- The last sheet at the rear of a stepper motor's 35 mm stator stack. It carries flux like the rest and gives a flat end for a casting to lie on.
- Positions are from the shaft's axis.
- Sheet in front: four pegs, 1.52 mm across and 0.25 mm high, on radius 26.6 at 45, 135, 225 and 315°. Nothing may stand proud behind.
- Rotor: 31.86 mm across, 50 teeth, running with a 0.07 mm gap.
- Eight poles, each wound with 32 turns of 0.54 mm wire fed in from the bore.
- M3 tie screws at (±23.5, ±15.6).
- M5 cap heads, 8.5 mm across, pass the corners at (±23.57, ±23.57).
- Outside limit 56.4 mm square.
- 12,000 a year.

This sheet comes off the stack's own progressive die, in 0.5 mm M400-50A, with the interlock punches set to pierce. The 1.5 mm holes go right through: the neighbour's pegs grip in them and end 0.25 mm below the rear face.

Each pole has six teeth at 7.2°, the rotor's pitch. The gaps between them are 1.2 mm wide at the bore and 1 mm deep. A pole is 6 mm wide. Its flux divides in the ring behind it, so 3 mm of steel each way would match it; the slots' floor at 24 mm from the axis leaves 4 mm at the flats. Slot mouths of 1.7 mm let the wire in.

The outside is 56 mm square, with corner flutes of 4.5 mm radius about the mounting screws. The 32 mm bore is honed after stacking, since stamped edges alone wouldn't hold the gap.

The part in FreeCAD (millimetres):

```python
"""Stator end lamination."""

import math

import FreeCAD as App
import Part
from FreeCAD import Vector

MOUNT_PITCH = 47.14
TIE_X, TIE_Y = 23.5, 15.6
M3_CLEAR = 3.4
STACK, STACK_FLAT = 56, 17  # across the flats; half a flat's width
FLUTE_TOP, FLUTE_R = 26.3, 4.5  # the corner flutes lie about the mounting holes, and clear an M5 cap screw's head or an M4 washer
FLUTE = MOUNT_PITCH / 2 - FLUTE_R
SHEET = 0.5
POLES, POLE_TEETH, TEETH = 8, 6, 50  # 200 full steps a turn
TOOTH_PITCH = 360 / TEETH
BORE_D = 32
YOKE, POLE_W = 24, 6  # axis to the slots' floor; a pole's width
SHOE, SHOE_TIP, SLOT_MOUTH = 18.4, 18, 1.7  # axis to a shoe's back and tip; gap between shoes
GAP_W, GAP_ROOT_W, GAP_DEPTH, GAP_R = 1.2, 0.9, 1, 0.35  # between teeth
LOCK_D = 1.5
STATOR_LOCK_R = 26.6
TIE_HOLES = [(sx * TIE_X, sy * TIE_Y) for sx in (1, -1) for sy in (1, -1)]


def polar(radius, angle):
    return radius * math.cos(math.radians(angle)), radius * math.sin(math.radians(angle))


def turned(points, angle):
    """Corners (x, y) or (x, y, radius), turned about the axis."""
    c, s = polar(1, angle)
    return [(x * c - y * s, x * s + y * c, *rest) for x, y, *rest in points]


def around(points, count):
    return [p for k in range(count) for p in turned(points, 360 * k / count)]


def both_sides(points):
    """Corners above the x axis, led in by their mirror image."""
    return [(x, -y, *rest) for x, y, *rest in reversed(points)] + points


def outline(points):
    """A face through corners (x, y) or (x, y, radius), given anticlockwise."""
    spots = [Vector(p[0], p[1], 0) for p in points]
    corners = []  # each corner's arc as start, middle and end, or its sharp point
    for i, spot in enumerate(spots):
        if len(points[i]) < 3:
            corners.append([spot])
            continue
        radius = points[i][2]
        back = (spots[i - 1] - spot).normalize()
        ahead = (spots[(i + 1) % len(spots)] - spot).normalize()
        half = back.getAngle(ahead) / 2
        inward = (back + ahead).normalize()
        reach = radius / math.tan(half)
        middle = spot + inward * (radius / math.sin(half) - radius)
        corners.append([spot + back * reach, middle, spot + ahead * reach])
    edges = []
    for i, corner in enumerate(corners):
        edges.append(Part.LineSegment(corners[i - 1][-1], corner[0]).toShape())
        if len(corner) == 3:
            edges.append(Part.Arc(*corner).toShape())
    return Part.Face(Part.Wire(edges))


def stack_corners():
    """Flats, corner facets and flutes of the stator's outside."""
    half, flat, top = STACK / 2, STACK_FLAT, FLUTE_TOP
    return around([(half, flat, 1), (top, FLUTE, 0.6), (FLUTE, FLUTE, FLUTE_R), (FLUTE, top, 0.6), (flat, half, 1)], 4)


def tooth_gap(radius, over=0.3):
    """The gap between two teeth, on +x, cut outward from that radius."""
    tip = GAP_W / 2 + over * (GAP_W - GAP_ROOT_W) / 2 / GAP_DEPTH
    return both_sides([(radius + GAP_DEPTH, GAP_ROOT_W / 2, GAP_R), (radius - over, tip)])


def stator_gap_angles():
    return [360 * pole / POLES + TOOTH_PITCH * (k - (POLE_TEETH - 2) / 2) for pole in range(POLES) for k in range(POLE_TEETH - 1)]


def slot_corners():
    """One winding slot with its mouth, about +x, between two poles."""
    half = 180 / POLES
    flank = turned([(YOKE, -POLE_W / 2, 0.3), (SHOE, -POLE_W / 2, 0.3)], half)
    side = both_sides([*flank, (SHOE_TIP, SLOT_MOUTH / 2, 0.3), (BORE_D / 2 - 1, SLOT_MOUTH / 2)])
    return [*side[:4], (YOKE / math.cos(math.radians(half)), 0, 0.5), *side[4:]]


STATOR_LOCKS = [polar(STATOR_LOCK_R, 45 + 90 * k) for k in range(4)]

up = Vector(0, 0, SHEET)
sheet = outline(stack_corners()).extrude(up)

cuts = [Part.makeCylinder(BORE_D / 2, SHEET)]
cuts += [outline(turned(slot_corners(), 360 * (k + 0.5) / POLES)).extrude(up) for k in range(POLES)]
cuts += [outline(turned(tooth_gap(BORE_D / 2), a)).extrude(up) for a in stator_gap_angles()]
cuts += [Part.makeCylinder(M3_CLEAR / 2, SHEET, Vector(x, y, 0)) for x, y in TIE_HOLES]
cuts += [Part.makeCylinder(LOCK_D / 2, SHEET, Vector(x, y, 0)) for x, y in STATOR_LOCKS]

result = sheet.cut(cuts).removeSplitter()
Part.show(result)
```
